Front housing of an FC fibre plug. Zero is its front face; positions in mm run towards the cable.

Adapter side:
- nose 6.0 across at most, entering 3.85
- hole in the nose at least 4.4 across and 3.7 deep
- key 2.14 wide at most, starting at 1.9

Inside:
- A ferrule holder rests against a stop at 4.7, pressed by 8.5 N, and slides back 1.2 without turning. Its flange is 4.15 across and 2.3 long, with two opposite keyways 1.4 wide, floors 1.7 from the axis, corner radii 0.55. A 3.3 boss stands 0.7 ahead of it.
- A rear body screws in: M5 x 0.5 from 8.2 to 13.2, its flange seating at 14.3.

Outside:
- A nut bored 7.3 pulls at 10.5 with its lip, which is 0.8 thick and bored 6.4. It slides back 3.

Cable pull is 100 N. We buy 400,000 a year and the price is tight, so keep machining short.

Keys inside and out would be slow to cut, so they are cast. The body is die-cast zinc, then drilled, countersunk, tapped and nickel-plated.

The die parts at the 10.5 shoulder, and 0.6° of draft runs both ways from it. The nose grows from 5.8 to 5.89, and its hole narrows from 4.58 to 4.5 at a depth of 3.8. The outer key is 2.02 at its widest, with a 0.5 chamfer in front.

A 0.9 wall with a 3.5 hole is the holder's stop and lets the boss through. Behind it the bore starts at 4.35. Two inner keys, 1.9 long, fit the keyways with 0.08 of play. The tapped length begins 0.85 behind them, so the tap stays clear.

The collar is 7.1 across, inside the nut's bore. The nut's lip rides on a 6.2 journal. A flat 3.2 from the axis keeps the gate's stub off the nut. Over the thread 0.56 of wall remains.

The model, in OpenSCAD:

```openscad
// Plug body.

$fn = 96;
eps = 0.01;

NOSE_D = 5.8;  // 6.0 at most as cast and plated
NOSE_L = 4.2;
NOSE_BORE = 4.5;
NOSE_DEPTH = 3.8;
KEY_W = 2.02;  // 2.14 at most, for the adapter's 2.2 slot
KEY_Z = 1.9;
LEAD_IN = 0.5;
TRAVEL = 1.2;  // of the ferrule
FLOAT = 3.0;  // of the nut
MOUTH = 0.1;
EDGE = 0.15;
CHAMFER = 0.3;
DRAFT = 0.6;  // degrees
HOLDER_Z = 4.7;
HOLDER_L = 2.3;
KEYWAYS = 2;
KEYWAY_W = 1.4;
KEYWAY_FLOOR = 1.7;
KEYWAY_R = 0.55;
SPRING_Z = HOLDER_Z + HOLDER_L;
BODY_D = 7.1;
SHOULDER_Z = 10.5;
JOURNAL_D = 6.2;
LIP_L = 0.8;  // the nut's lip rides on the journal
GATE_FLAT = 3.2;  // from the axis: keeps the gate's stub 0.45 clear of the nut
WALL_HOLE = 3.5;
POCKET_D = 4.35;
RIB_PLAY = 0.08;  // the inner keys
RIB_L = 1.9;
THREAD = 5;  // between the two bodies, one diameter engaged
PITCH = 0.5;
BODY_L = SHOULDER_Z + LIP_L + FLOAT;
REAR_Z = SPRING_Z + TRAVEL;
TAP_Z = REAR_Z - 1.5 * PITCH;

tapped = true;

// What the draft adds to a diameter over this length.
function taper(length) = 2 * length * tan(DRAFT);

module cyl(d, z0, z1) {
    translate([0, 0, z0]) cylinder(d = d, h = z1 - z0);
}

// A solid of revolution about z through [diameter, z] steps.
module revolved(steps) {
    rotate_extrude()
        polygon([
            [0, steps[0][1]],
            for (s = steps) [s[0] / 2, s[1]],
            [0, steps[len(steps) - 1][1]]
        ]);
}

// key, flush with the collar
module key() {
    key_top = KEY_W / 2;
    key_bottom = (KEY_W - taper(NOSE_L - KEY_Z)) / 2;
    key_side = key_bottom + taper(LEAD_IN) / 2;
    rotate([90, 0, 90])
        linear_extrude(BODY_D)
            polygon([
                [-key_bottom + LEAD_IN, KEY_Z],
                [key_bottom - LEAD_IN, KEY_Z],
                [key_side, KEY_Z + LEAD_IN],
                [key_top, NOSE_L],
                [key_top, NOSE_L + eps],
                [-key_top, NOSE_L + eps],
                [-key_top, NOSE_L],
                [-key_side, KEY_Z + LEAD_IN]
            ]);
}

// flat for the gate
module gate() {
    rotate([90, 0, 90])
        linear_extrude(2 * BODY_D, center = true)
            polygon([
                [GATE_FLAT - taper(SHOULDER_Z) / 2, 0],
                [BODY_D, 0],
                [BODY_D, SHOULDER_Z + eps],
                [GATE_FLAT + taper(eps) / 2, SHOULDER_Z + eps]
            ]);
}

module nose() {
    revolved([
        [NOSE_D - 2 * EDGE, 0],
        [NOSE_D + taper(EDGE), EDGE],
        [NOSE_D + taper(NOSE_L + eps), NOSE_L + eps]
    ]);
}

module body() {
    difference() {
        union() {
            difference() {
                intersection() {
                    union() {
                        key();
                        cyl(BODY_D + eps, NOSE_L, SHOULDER_Z + eps);  // collar
                    }
                    revolved([[BODY_D - taper(SHOULDER_Z), 0], [BODY_D, SHOULDER_Z]]);
                }
                gate();
            }
            // the nut turns and floats here
            revolved([
                [JOURNAL_D + taper(eps), SHOULDER_Z - eps],
                [JOURNAL_D - taper(BODY_L - SHOULDER_Z), BODY_L]
            ]);
            nose();
        }
        // takes the adapter's sleeve
        revolved([[NOSE_BORE + taper(NOSE_DEPTH + eps), -eps], [NOSE_BORE, NOSE_DEPTH]]);
        // guides the holder
        revolved([
            [POCKET_D, HOLDER_Z],
            [POCKET_D + taper(BODY_L + eps - HOLDER_Z), BODY_L + eps]
        ]);
        cyl(WALL_HOLE, -eps, BODY_L + eps);
    }
}

// one rounded corner of an inner key
module key_corner() {
    r = KEYWAY_R - RIB_PLAY;
    translate([0, 0, HOLDER_Z - eps])
        cylinder(r1 = r, r2 = r - taper(RIB_L - CHAMFER) / 2, h = RIB_L - CHAMFER + eps);
    // lead-in for the keyways
    translate([0, 0, HOLDER_Z + RIB_L - CHAMFER])
        cylinder(
            r1 = r - taper(RIB_L - CHAMFER) / 2,
            r2 = r - taper(RIB_L) / 2 - CHAMFER,
            h = CHAMFER
        );
}

// two inner keys stop the ferrule turning
module keys() {
    dx = KEYWAY_W - KEYWAY_R;
    dy = KEYWAY_W / 2 - KEYWAY_R;
    intersection() {
        for (i = [0 : KEYWAYS - 1])
            rotate(i * 360 / KEYWAYS)
                translate([KEYWAY_FLOOR + KEYWAY_W, 0, 0])
                    hull()
                        for (x = [-dx, dx], y = [-dy, dy])
                            translate([x, y, 0]) key_corner();
        cyl(THREAD, 0, BODY_L);
    }
}

difference() {
    union() {
        body();
        keys();
    }
    if (tapped) {
        cyl(THREAD - PITCH, HOLDER_Z + RIB_L, BODY_L + eps);
        revolved([
            [THREAD, TAP_Z],
            [THREAD, BODY_L - MOUTH],
            [THREAD + 2 * (MOUTH + eps), BODY_L + eps]
        ]);
    }
}
```
